A drill press table climbs its round column by a hand-cranked gear. This part is what the gear climbs on. It must also travel round the column when the table is swung aside.

Heights are from the top face of the column's socket.
- Column: 89.5 mm diameter.
- Ends: the socket's mouth and a ring whose underside is at 725 mm both have 45 degree bevels, from an 89.6 mm bore to 105.6 mm at the face. They hold the part, without screws.
- Gear: 18 teeth, normal module 2, 20 degrees, 18 mm wide, teeth slanted 4.8 degrees, axis 69.7 mm from the column's axis. It travels from 50 to 618 mm, and this part must stop it at the top.
- Room: the table's bracket passes over it with a channel 23 mm wide, reaching 55.7 mm from the column's axis.
- Load: 3,000 N along the column.
- Greased by hand; chips and cutting fluid about.
- 1,500 a year.

The part has to stay on the column yet slide round it, so it is a loose bar with its back hollowed to the column's radius. Both ends are cut at 45 degrees to sit in the bevels. Its length is 740.5 mm against 741 mm between the roots of the bevels, which leaves 0.5 mm to let it swing.

A flat bar of C45, 20 x 10 mm, covers the 18 mm gear and clears the channel by 1.5 mm a side. At 3,000 N the tooth root sees 3,000 / (18 x 2 x 0.48) = 174 MPa, which C45 carries without hardening. Behind the teeth 4.4 mm of steel remains at the middle.

The bar is sawn, and the teeth are milled askew by 4.8 degrees to match the gear. They end about 105 mm below the top. The solid bar above them is the table's upper stop.

CAD program (FreeCAD, mm):

```python
"""Rack. z = 0 is its foot, 8 mm below the top face of the column's socket; RING_Z, TILT_Z and RACK_Z are heights from the floor."""

from math import asin, cos, degrees, pi, radians, sqrt, tan
import FreeCAD as App
import Part
from FreeCAD import Vector

MODULE = 2
TOOTH = pi * MODULE
BASE_H = 60
SOCKET_H = 360
BEVEL = 8
COLUMN_TUBE = 90
COLUMN_STOCK = 0.25
COLUMN_PLAY = 0.1
COLUMN_D = COLUMN_TUBE - 2 * COLUMN_STOCK + COLUMN_PLAY  # the bores that take it
RING_Z = 1145
TILT_Z = 826
RACK_W = 20
RACK_T = 10
RACK_BACK = sqrt((COLUMN_D / 2) ** 2 - (RACK_W / 2) ** 2)
RACK_Z = BASE_H + SOCKET_H - BEVEL
RACK_L = RING_Z + BEVEL - 0.5 - RACK_Z
GEAR_Z = -8
BACKLASH = 0.2
WORM_D = 24
HELIX = degrees(asin(MODULE / WORM_D))  # the worm's lead angle; the teeth of gear and rack slant by as much
LIFT_PITCH = TOOTH / cos(radians(HELIX))
RACK_GAPS = [TILT_Z + GEAR_Z - RACK_Z + k * LIFT_PITCH for k in range(-57, 37)]


def prism(points, half):
    """A polygon drawn out to both sides of its plane."""
    corners = [Vector(x, -half, z) for x, z in points]
    return Part.Face(Part.makePolygon(corners + corners[:1])).extrude(Vector(0, 2 * half, 0))


def rack_gaps(top, heights, slant=0):
    root = TOOTH / 4 + BACKLASH / 2 - 1.25 * MODULE * tan(radians(20))
    mouth, floor = root + 3 * MODULE * tan(radians(20)), top - 2.25 * MODULE
    gap = prism([(floor, -root), (floor + 3 * MODULE, -mouth), (floor + 3 * MODULE, mouth), (floor, root)], 25)
    gap = gap.rotated(Vector(0, 0, 0), Vector(1, 0, 0), slant)
    return [gap.translated(Vector(0, 0, z)) for z in heights]


face = RACK_BACK + RACK_T
# turned so that the cylinder's seam lies away from the rack
column = Part.makeCylinder(COLUMN_D / 2, RACK_L).rotated(Vector(0, 0, 0), Vector(0, 0, 1), 180)
rack = (
    prism([(RACK_BACK, 0), (face, RACK_T), (face, RACK_L - RACK_T), (RACK_BACK, RACK_L)], RACK_W / 2)
    .cut(column)
    .cut(rack_gaps(face, RACK_GAPS, HELIX))
)

result = rack
Part.show(result)
```
